Job: keep a servo motor's coils off the iron of their slots. The drive switches a 300 V bus, and thermistors in the winding trip at 150 °C.

The slot is 170 long. Measured from the motor's axis, it runs from 39.5, where it is 7 wide, to 51. Each side opens by 10°, and the bottom corners have a radius of 1.25. The tooth tips leave a mouth of 2.5. The stacked sheets may stand up to 0.12 out of line on each side, and their edges are sharp.

The coil is drawn in along the slot. A U-shaped wedge then closes the mouth, its legs reaching to 43.5 from the axis inside your part. Everything is set in resin afterwards. With 18 slots a motor we use 54,000 a year.

I use a U of polyester film faced on both sides with aramid paper, cut on a steel-rule die and creased hot. At 0.25 in all it insulates far beyond 300 V; sharp sheet edges during insertion are the harder duty.

The sides run up to 39.6, just under the tooth tips, so the wedge's legs lie inside them and no wire sees bare iron. The film is 176 long and stands out 3 at each end, where the coil bends over the edge of the stack. It keeps 0.12 from each nominal slot wall for sheets out of line, and 0.05 from the bottom for resin. Its outer corners have a radius of 1.6, larger than the slot's, so they don't jam.

The aramid is there for the heat. Plain polyester is a 130 °C class material, 20 °C below the thermistors' trip, and long running between the two would age it. The faced film is a 155 °C class material, 5 °C above the trip. The wedge gets as hot as the liner, so I'm asking its designer for a material of that class too.

The part in build123d (millimetres):

```python
"""Slot liner, of polyester film faced on both sides with aramid paper, 155 °C class."""

from math import cos, hypot, radians, tan
from build123d import *

SHEET = 0.5
SHEETS = 340
STACK = SHEET * SHEETS
SLOTS = 18
SLOT_TOP = 39.5
SLOT_BOTTOM = 51
SLOT_TOP_WIDE = 7
SLOT_PITCH = 360 / SLOTS
LINER_THICK, LINER_TOP, CUFF = 0.25, SLOT_TOP + 0.1, 3  # the liner runs up under the tooth tips
LINER_R, STAGGER, RESIN = 1.6, 0.12, 0.05  # room at each side for the stagger of the welded sheets, and a film of resin under liner and wedge


def slope(angle):
    return tan(radians(angle))


def outline(points, plane=Plane.XY):
    """A sketch through (u, v) or (u, v, corner radius)."""
    if sum(a[0] * b[1] - b[0] * a[1] for a, b in zip(points, points[1:] + points[:1])) < 0:
        points = points[::-1]
    with BuildSketch(plane) as sketch:
        Polygon(*[p[:2] for p in points], align=None)
        for radius in sorted({p[2] for p in points if len(p) > 2}):
            corners = [p for p in points if p[2:] == (radius,)]
            fillet([v for v in sketch.vertices() if any(hypot(v.X - p[0], v.Y - p[1]) < 1e-5 for p in corners)], radius)
    return sketch.sketch


def slot_half_width(x):
    """The slot widens so that the teeth stay parallel."""
    return SLOT_TOP_WIDE / 2 + (x - SLOT_TOP) * slope(SLOT_PITCH / 2)


def slot_room(inset, top):
    """What the liner takes of the slot from top outward, less inset at its walls."""
    side, bottom = (STAGGER + inset) / cos(radians(SLOT_PITCH / 2)), SLOT_BOTTOM - RESIN - inset
    half = [(top, slot_half_width(top) - side), (bottom, slot_half_width(bottom) - side, LINER_R - inset)]
    return half + [(x, -y, *r) for x, y, *r in reversed(half)]


with BuildPart() as liner:
    extrude(outline(slot_room(0, LINER_TOP), Plane.XY.offset(-CUFF)), STACK + 2 * CUFF)
    extrude(outline(slot_room(LINER_THICK, LINER_TOP), Plane.XY.offset(-CUFF)), STACK + 2 * CUFF, mode=Mode.SUBTRACT)

result = liner.part
```
